Between the docking spigot of a pneumatic tool and its 30 mm square bar sits a disc that passes clamp force and torque. On the spigot's side it meets a shoulder 24 mm across, and a 15.97 mm pilot runs through it into the bar. An M8 screw on the axis clamps the stack with 15.6 kN. A 50 mm collar round the spigot lies against the same face, and two 6 mm rods pressed into it come through from that side, 18.05 mm left and right of the axis. A 4 mm dowel pressed into the bar, 8.5 mm right of the axis and 8.5 mm above it, stands 8 mm into this part. Torque is 13 N m, the tool should stay light, and the yearly need is 20.

The clamp force lands on a ring between the bore's chamfer and the 24 mm shoulder, about 219 mm² once the dowel hole is taken off. That is 71 MPa, which 6061 aluminium bears well, so steel isn't needed here.

The disc is turned to 52 mm diameter and 10 mm thick. The 8 mm dowel therefore ends 2 mm short of the far face and cannot hold the spigot's shoulder off. The 16 mm bore centres on the pilot.

Rod holes are 6.1 mm and the dowel hole 4.05 mm. The pins are pressed into the neighbours, so a small clearance here lets the stack close by hand. About 2 mm of wall stays between dowel hole and bore. Eight shallow flutes, 1.5 mm deep, are milled round the rim. The bore and the rim between the flutes have 0.5 mm chamfers.

The model, in FreeCAD:

```python
"""Flange. Its face on the bar is z = 0, and z runs towards the spigot; seen from the spigot, x is right and y is up."""

import FreeCAD as App
import Part
from FreeCAD import Vector

LEAD_IN = 0.5
PILOT_D = 16
FLANGE_D, FLANGE_T = 52, 10
FLUTES, FLUTE_R, FLUTE_DEPTH = 8, 8, 1.5
ROD_HOLE = 6.1
BAR_W = 30
ROD_PLACES = [(side * (BAR_W + ROD_HOLE) / 2, 0) for side in (-1, 1)]  # the rods key the collar to the flange
DOWEL_HOLE = 4.05
DOWEL_AT = (8.5, 8.5)
Z = Vector(0, 0, 1)


def flange_flutes():
    flute = Part.makeCylinder(FLUTE_R, FLANGE_T, Vector(FLANGE_D / 2 + FLUTE_R - FLUTE_DEPTH, 0, 0))
    return [flute.rotated(Vector(), Z, (i + 0.5) * 360 / FLUTES) for i in range(FLUTES)]


flange = Part.makeCylinder(FLANGE_D / 2, FLANGE_T)
flange = flange.cut(Part.makeCylinder(PILOT_D / 2, FLANGE_T))
flange = flange.makeChamfer(LEAD_IN, [e for e in flange.Edges if isinstance(e.Curve, Part.Circle)])
flange = flange.rotated(Vector(), Z, 180 / FLUTES)  # puts the rim's seam in a flute
flange = flange.cut(flange_flutes())

holes = [Part.makeCylinder(ROD_HOLE / 2, FLANGE_T, Vector(x, y, 0)) for x, y in ROD_PLACES]
holes.append(Part.makeCylinder(DOWEL_HOLE / 2, FLANGE_T, Vector(*DOWEL_AT, 0)))
flange = flange.cut(holes)

result = flange
Part.show(result)
```
